Design the sliding block that holds one hub motor of an indoor robot; 3,000 a year. Datum is the axle's centre, in the plane of two vertical 12 mm guides that stand 42 mm ahead of it and behind it. The 16 mm axle has flats 14 mm apart, above and below, from 18 mm outboard to 20 mm inboard, and a tapped bar of 35 × 46 × 15 mm, with four M6 on 18 × 32 mm, squeezes it from below. Each guide runs in two ball bushes of 12 × 21 × 30 mm, rated 410 N; springs of 30 mm diameter press down round the guides, 50 mm above datum, and rubber stops wait 36 mm below and 64 mm above, for 16 mm of travel down and 14 up. The tyre's middle is 48 mm outboard, the hub begins at 24 mm, and the worst load is 600 N on the tyre with 140 N of thrust, 85 mm below datum.

The two bush seats must stay parallel and square to the axle, so I mill the block from 6061-T6 and cut all that fits from below in one set-up.

The springs and lower stops set the height: 50 + 20 = 70 mm. That puts a bush at each end with their middles 40 mm apart. The tyre's load gives 600 × 48 / (2 × 40) = 360 N a bush, under 410. Full thrust at the same moment brings the worst bush to about 450 N, so that case is to be tested. The bores are 21.02 mm, room for retaining compound.

At 36 mm wide, the block leaves 7.5 mm of wall beside the bushes, carries the springs fully and stays 6 mm from the hub.

The axle lies in a slot 16.1 mm wide, with its upper flat on the roof. The bar fits a wider recess and keeps a 0.5 mm gap, so the screws squeeze the axle and not the block. They go down from the top in 30 mm deep counterbores. With 43 mm of metal over the axle, tightening hardly bends the bush seats.

CAD program (FreeCAD, mm):

```python
"""Wheel carrier. The origin lies midway between the guides, level with the underside, 20 mm below the axle's centre; AXLE_Z and CARRIER_Z are heights above the floor."""

import FreeCAD as App
import Part
from FreeCAD import Vector

CLEAR = {3: 3.4, 4: 4.5, 5: 5.5, 6: 6.6}
LEAD_IN = 0.5
WHEEL_D = 170
AXLE_Z = WHEEL_D / 2
AXLE_D = 16
AXLE_FLATS = 14
GUIDE_Y = 42
CARRIER_W, CARRIER_L, CARRIER_H, CARRIER_Z = 36, 144, 70, 65
CLAMP_L = 46
CLAMP_GAP = 0.5
CLAMP_HOLES = (18, 32)
CLAMP_SEAT_Z, AXLE_SEAT_Z = AXLE_Z - CARRIER_Z - AXLE_FLATS / 2 + CLAMP_GAP, AXLE_Z - CARRIER_Z + AXLE_FLATS / 2
CLAMP_SEAT_W, AXLE_SEAT_W, CLAMP_BORE = CLAMP_L + 1, AXLE_D + 0.1, (11, 30)
BUSH_D = 21
BUSH_SEAT_D = BUSH_D + 0.02  # room for retaining compound


def grid(w, h, x=0, y=0):
    return [(x + i * w / 2, y + k * h / 2) for i in (-1, 1) for k in (-1, 1)]


carrier = Part.makeBox(CARRIER_W, CARRIER_L, CARRIER_H, Vector(-CARRIER_W / 2, -CARRIER_L / 2, 0))
for width, roof in ((CLAMP_SEAT_W, CLAMP_SEAT_Z), (AXLE_SEAT_W, AXLE_SEAT_Z)):
    carrier = carrier.cut(Part.makeBox(CARRIER_W, width, roof, Vector(-CARRIER_W / 2, -width / 2, 0)))
for y in (-GUIDE_Y, GUIDE_Y):
    carrier = carrier.cut(Part.makeCylinder(BUSH_SEAT_D / 2, CARRIER_H, Vector(0, y, 0)))
carrier = carrier.makeChamfer(LEAD_IN, [e for e in carrier.Edges if isinstance(e.Curve, Part.Circle)])
for x, y in grid(*CLAMP_HOLES):
    carrier = carrier.cut(Part.makeCylinder(CLEAR[6] / 2, CARRIER_H, Vector(x, y, 0)))
    carrier = carrier.cut(Part.makeCylinder(CLAMP_BORE[0] / 2, CLAMP_BORE[1], Vector(x, y, CARRIER_H - CLAMP_BORE[1])))

result = carrier
Part.show(result)
```
